We want one small cover for three openings in the front of an aluminium guide column, where chips would collect. The column is 85 mm wide. Take the middle of each covered area as datum, y across and z up.
- Top: two screw pockets, 15 mm across, at y −17.5 and +30.5, z +2.
- Middle: a switch window 30 × 44 mm, centred at y 7.5, z 0.
- Bottom: two such pockets at y −2.5 and +30.5, z −19.

At the bottom place the column is cut away below z +9 for y under −15.5, and it ends at z −32. The lower cheek, a separate part, fills that cut to within 4 mm, flush with the column's front. There is M4 thread wherever you want it on the remaining face, as long as all three places match. The cover must come off for service. As the ram moves, its chain arm passes 7 mm in front of the column's face, and cover and screw heads must clear it. No load. Six per machine makes 240 a year.

The bottom place decides the shape. The column is cut away at its lower left, so a screw there would miss it and land in the lower cheek, which is fitted separately. Both screws therefore sit near the top edge, at z +24 and 60 mm apart, where all three places have solid metal behind them.

The plate is 81 × 60 mm. That is 2 mm inside the column at either side, and it reaches down to z −30, past the lowest pocket's edge at −26.5. The same size covers the 44 mm high window with 8 mm to spare above and below.

Held only along one edge, the cover has to stay flat by itself. S235 sheet 3 mm thick does that without a fold. It has two 4.5 mm holes for M4 screws and 3 mm corner radii. The screws must have button heads (ISO 7380), 2.2 mm high: with the sheet they stand out 5.2 mm and clear the chain arm by 1.8 mm. Cap heads, 4 mm high, would touch it. It is laser-cut, tumbled to take off the burrs, and painted.

The model, in build123d:

```python
"""Column cover. Its origin is the brief's datum, on the column's face: x runs across (the brief's y), y up (the brief's z), and z out of the column."""

from build123d import *

CLEAR = {4: 4.5, 5: 5.5, 6: 6.6, 8: 9, 10: 11, 12: 13.5, 16: 17.5, 24: 26}  # clearance holes, ISO 273
TAP_DEPTH = {4: 12, 5: 14, 6: 18, 8: 25, 10: 26}  # blind tapped holes


def row(count, pitch, middle=0):
    return [middle + (k - (count - 1) / 2) * pitch for k in range(count)]


COVER_T = 3
COLUMN_COVER = (81, 60)
COLUMN_COVER_SCREWS = [(y, 24) for y in row(2, 60)]
DOWN = (Align.CENTER, Align.CENTER, Align.MAX)


def spots(side, at, points):
    """Places on the face that looks toward side ("+x") at that coordinate; points hold the two other coordinates. Their z points out of the face."""
    k = "xyz".index(side[1])
    way = [float(side[0] + "1") * (i == k) for i in range(3)]
    return [Plane((*p[:k], at, *p[k:]), x_dir=(0, 1, 0) if k == 0 else (1, 0, 0), z_dir=way).location for p in points]


def drill(places, d, depth):
    with Locations(*places):
        Cylinder(d / 2, depth, align=DOWN, mode=Mode.SUBTRACT)


def tap(places, size, depth=None):
    drill(places, size, depth or TAP_DEPTH[size])


size = COLUMN_COVER
r = 3
t = COVER_T
screws = COLUMN_COVER_SCREWS
screw = 4
ports = ()

with BuildPart() as plate:
    with BuildSketch():
        RectangleRounded(*size, r)
    extrude(amount=t)
    drill(spots("+z", t, screws), CLEAR[screw], t)
    for thread, at in ports:
        tap(spots("+z", t, [at]), thread, t)

result = plate.part
```
